- Upper half of a telescopic leg link: driven at the top, holding a sliding bar below. One design for thigh and shank, left and right; 160 a year.
- Datum: joint axis and the face toward the patient; y down the link, z outward, mm.
- Drive output: face at z 10, 30 spigot, six M6 on a 48 circle from 0°, two 5 dowels on a 42 circle from 30°. Two M4 guard screws at y ±26.
- Fixed drive housing, 96 across, starts at z 11; a link above it at z 26, its cover from z 25.3.
- End stops meet the sleeve's edges, 54 apart, at radius 49 to 61.5.
- Slider 36 × 12, mid-plane z 18, upper end at y 54 to 204. The ankle's shell comes up to y 282.
- Cuff bracket, patient's side: M5 at x ±10, y 159 and 171, or 242 and 254.
- Cover plate: M4 at x ±22.5, y 100, 160, 220, 270.
- Torque 110 Nm. Standing, the leg also carries 1000 N in line with the foot's middle, 82 mm inside the datum face at the shank and 96 mm at the thigh.

One sleeve has to fit four places, so its outline is symmetrical about the centreline and it carries both sets of cuff threads. I mill it from 7075 flat bar. Channel, hub face, bore and holes all open to one side, which means a single set-up; only the bore's lead on the patient's face needs a back-chamfering cutter, put through the bore.

The hub is 10 mm thick, to fit under the drive housing. There 110 Nm bends a 54 × 10 mm section, less two screw holes, to about 27 MPa. The standing load weighs more, as it bends the hub across its 10 mm: 1000 N at up to 101 mm from the hub's middle make 101 Nm, or about 150 MPa on the same section. Together that is some 180 MPa, against a yield of about 500 MPa for 7075-T6, so the hub holds. Beyond a radius of 49 mm the sleeve rises to 24.1 mm, just where the end stops begin, so they press on full-height walls. That still passes 1.9 mm under the fixed link and 1.2 mm under its cover. The step is round for the same reason.

The channel is 36.2 × 12.2 mm, giving the slider 0.2 mm of play, between walls 8.9 mm thick that take the M4 threads. The sleeve ends at y 280, 2 mm before the ankle's shell. That leaves 76 mm of overlap at the longest setting, twice the slider's width.

The part in OpenSCAD (millimetres):

```openscad
// Leg sleeve.

$fn = 96;

PITCH = 0.7;      // M4
TAP_DRILL = 3.3;  // M4
CLEAR = 6.6;      // M6
LEAD = 0.5;
SLIDE_PLAY = 0.2;
HUB_T = 10;
SPIGOT_D = 30;
LINK_BOLTS = [24, 6, 0];  // radius, count, first angle
DOWELS = [21, 2, 30];
GUARD_BOLTS = [26, 2, 90];
STOP_R = 49;
SLEEVE_L = 280;
SLEEVE_W = 54;
HUB_R = 34;
SLEEVE_STEP = STOP_R;
SLIDER_W = 36;
SLIDER_T = 12;
SLIDER_Z = 18;
KEEPER_Z = SLIDER_Z + (SLIDER_T + SLIDE_PLAY) / 2;
KEEPER_X = 22.5;
KEEPER_ROWS = [-100, -160, -220, -270];
CUFFS = [264, 181];  // thigh, shin: how far below the joint the cuff's band sits; BRACKET_ROWS count up from there
BRACKET_BOLT_X = 10;
BRACKET_ROWS = [10, 22];
CORNER_R = 3;
NECK_R = 15;
floor_z = KEEPER_Z - SLIDER_T - SLIDE_PLAY;
eps = 0.01;

module circle_of(bolts) {
    for (k = [0 : bolts[1] - 1])
        rotate(bolts[2] + 360 * k / bolts[1])
            translate([bolts[0], 0, 0])
                children();
}

// The cutters sink from z = 0 downward.
module plain(d, depth) {
    translate([0, 0, -depth - eps])
        cylinder(d = d, h = depth + 2 * eps);
}

module tapped(m, depth) {
    drill_r = TAP_DRILL / 2;
    drill_depth = depth + 3 * PITCH;
    rotate_extrude()
        polygon([
            [0, eps], [m / 2, eps], [m / 2, -depth], [drill_r, -depth],
            [drill_r, -drill_depth], [0, -drill_depth - drill_r / tan(70)]
        ]);
}

module bore_with_leads(d, depth) {
    r = d / 2;
    rotate_extrude($fn = 180)
        polygon([
            [0, eps], [r + LEAD, eps], [r + LEAD, 0], [r, -LEAD],
            [r, LEAD - depth], [r + LEAD, -depth], [r + LEAD, -depth - eps], [0, -depth - eps]
        ]);
}

module sleeve_outline() {
    // Rounds the inner corners where the sleeve meets the hub.
    offset(r = -NECK_R) offset(delta = NECK_R) {
        circle(HUB_R, $fn = 180);
        hull() {
            for (x = [-1, 1])
                translate([x * (SLEEVE_W / 2 - CORNER_R), CORNER_R - SLEEVE_L])
                    circle(CORNER_R);
            translate([-SLEEVE_W / 2, -1])
                square([SLEEVE_W, 1]);
        }
    }
}

// The upper half of a thigh or shank: a hub for the drive's output and a channel for the slider.
// Origin on the joint axis at the patient's face; here y points up the link, so the sleeve lies toward negative y.
module leg_sleeve() {
    difference() {
        linear_extrude(KEEPER_Z)
            sleeve_outline();

        // round, so that the end stops meet full-height walls from their inner radius on
        translate([0, 0, HUB_T])
            cylinder(r = SLEEVE_STEP, h = KEEPER_Z, $fn = 240);

        // slider channel
        translate([-(SLIDER_W + SLIDE_PLAY) / 2, -SLEEVE_L - eps, floor_z])
            cube([SLIDER_W + SLIDE_PLAY, SLEEVE_L + eps, KEEPER_Z]);

        translate([0, 0, HUB_T]) {
            bore_with_leads(SPIGOT_D, HUB_T);
            circle_of(LINK_BOLTS) plain(CLEAR, HUB_T);
            circle_of(DOWELS) plain(5.1, HUB_T);
            circle_of(GUARD_BOLTS) plain(4, HUB_T);
        }

        // cuff bracket bolts
        for (cuff = CUFFS, x = [-BRACKET_BOLT_X, BRACKET_BOLT_X], row = BRACKET_ROWS)
            translate([x, row - cuff, floor_z])
                plain(5, floor_z);

        // keeper bolts
        for (x = [-KEEPER_X, KEEPER_X], y = KEEPER_ROWS)
            translate([x, y, KEEPER_Z])
                tapped(4, 9);
    }
}

leg_sleeve();
```
